We need the outer ring of a motor's stator core, as one sheet of a 64 mm pack of 128. It closes the magnetic path behind twelve teeth, which come as a separate star with the coils already on.

All from the axis: the teeth are 11 mm wide, stand at 15° and every 30° on, and end at 55 mm with 0.6 mm corner rounds. The coils' plastic cheeks end in flats 53.65 mm out, square to each tooth. The pack goes into an aluminium housing, which must grip it hot and cold: it is shrunk on by two lands bored 122 mm, and bonded between them with epoxy cured at 130 °C.

Each side of the ring carries half of one tooth's flux, reversing at up to 250 Hz. The teeth pass on 28.7 N m at peak. The ring may be warmed to fit it over the star, but no gap may remain at the tooth ends. 1,536,000 sheets a year.

At 250 Hz the sheets must be thin and insulated from each other, so I take 0.5 mm M400-50A with a phosphate coat. At 1.5 million a year it is stamped. A compound die cuts inside and rim in one stroke, which keeps them concentric.

The rim is 122.1 mm across, 0.1 mm over the housing's bore. Aluminium outgrows steel, so this grip is gone once both are about 75 K above room temperature; from there the epoxy holds the pack. Inside, flats 53.7 mm from the axis clear the coil cheeks. The ring is thinnest between teeth, at 5.5 mm, which is half of the 11 mm tooth and so matches its flux.

Each tooth end sits in a notch with 0.02 mm of play a side. The notch floor lies at 54.98 mm, 0.02 mm less than the tooth, so the ring grips the ends and leaves no gap. About 30 K of warming only takes up that 0.02 mm; 100 K leaves some 0.045 mm at each tooth end, so that the pack slides on. The notch corners are rounded 0.3 mm, inside the teeth's 0.6 mm, so the ends seat fully. At peak torque each notch takes 44 N along the whole pack.

CAD program (CadQuery, mm):

```python
"""Yoke lamination. A ring with a notch for each tooth's end."""

import cadquery as cq
from math import cos, hypot, radians, sin, tan

STATOR_R = 61
SLOTS = 12
SHEET = 0.5
TOOTH = 11
SLOT_TO = 53.7
TOOTH_END = 55
TOOTH_FIT = 0.02
DIE_CORNER = 0.3
HALF_SLOT = 180 / SLOTS
SHRINK = 0.1
CHEEK_GAP = 0.4


def turned(point, angle):
    c, s = cos(radians(angle)), sin(radians(angle))
    return point[0] * c - point[1] * s, point[0] * s + point[1] * c


TOOTH_ANGLES = [(2 * k - 1) * HALF_SLOT for k in range(SLOTS)]


def round_the_teeth(half):
    """A whole outline from the corners of one half of a tooth, given from its middle outward."""
    tooth = [*[(x, -y) for x, y in reversed(half)], *half]
    return [turned(p, angle) for angle in TOOTH_ANGLES for p in tooth]


flank = TOOTH / 2 + TOOTH_FIT
half = [
    (TOOTH_END - TOOTH_FIT, flank),
    (SLOT_TO, flank),
    (SLOT_TO, SLOT_TO * tan(radians(HALF_SLOT)) - CHEEK_GAP / 2),
]

# The notches' corners are rounded; those at the cheek gaps lie further out and stay sharp.
opening = (
    cq.Workplane("XY")
    .polyline(round_the_teeth(half))
    .close()
    .extrude(SHEET)
    .edges("|Z")
    .filter(lambda e: hypot(e.Center().x, e.Center().y) < hypot(TOOTH_END, flank))
    .fillet(DIE_CORNER)
)

result = cq.Workplane("XY").circle(STATOR_R + SHRINK / 2).extrude(SHEET).cut(opening)
```
